Ten steel plates quench the arc in each pole of a 480 V breaker. A wall on either side of the stack carries them and stands between the arc and the moulded case.

- Plates: 1.2 mm thick, at 2.5 mm pitch, the first centred 4.5 mm above the chamber floor. Their edges bear on the wall's inner face.
- Tabs: two on each plate and side, 2.7 mm wide. From the wall's centreline they lie at -6 and 2 mm on the first plate, 6 and -2 mm on the second, and so on in turn. The opposite side has the same pattern turned half round.
- Chamber: 61 mm from floor to cover, and 19.7 mm between the partitions at its ends. There is 2.9 mm from the plates' edges to the case. The stack must not lift.
- Exposure: brief arcs and hot gas from faults of 18 kA.
- 360,000 walls a year.

The wall must insulate while an arc burns beside it, and it is otherwise a flat sheet with holes. Vulcanised fibre suits both: it stands a brief arc, and a hardened compound die cuts it in one stroke.

It is 1.5 mm thick, which leaves 1.4 mm outside it for the ends of the tabs, staked over there. The height is 60.4 mm, although the plates fill less than half of it. Standing on the floor and ending 0.6 mm under the cover, the wall keeps the stack from lifting without a fastener. Its 19.5 mm length leaves 0.1 mm at each end.

Twenty round holes of 3 mm take the tabs, whose diagonal is 2.95 mm. At 2.5 mm pitch such holes would run into each other in a straight column. With the alternating tabs the thinnest web is √(4² + 2.5²) - 3 = 1.7 mm. That is little more than the sheet's thickness, so the first cuts need checking. The tabs have only 0.05 mm to spare in their holes, which rules out a cheaper steel-rule die: it can put holes out by a few tenths. Turned half round, the same piece serves the other side.

The part in OpenSCAD (millimetres):

```openscad
// Chute cheek: the wall beside the arc plates. Heights count from 7 mm below the chamber floor.

$fn = 96;

FLOOR = 7;
PLATE_COUNT = 10;
PLATE_PITCH = 2.5;
FIRST_PLATE = 11.5;
TAB_Y = [-6, 2];
FIBRE = 1.5;
CHEEK_L = 19.5;
CHEEK_H = 60.4;
CHEEK_R = 1;
CHEEK_HOLE = 3;
PLATES = [for (i = [0 : PLATE_COUNT - 1])
    [FIRST_PLATE + i * PLATE_PITCH, i % 2 == 0 ? 1 : -1]];

module rounded_rectangle(size, r) {
    offset(r = r)
        square([size[0] - 2 * r, size[1] - 2 * r], center = true);
}

module cheek() {
    rotate([90, 0, 90])
        linear_extrude(height = FIBRE, center = true)
            difference() {
                translate([0, FLOOR + CHEEK_H / 2])
                    rounded_rectangle([CHEEK_L, CHEEK_H], CHEEK_R);
                for (plate = PLATES, y = TAB_Y)
                    translate([plate[1] * y, plate[0]])
                        circle(d = CHEEK_HOLE);
            }
}

cheek();
```
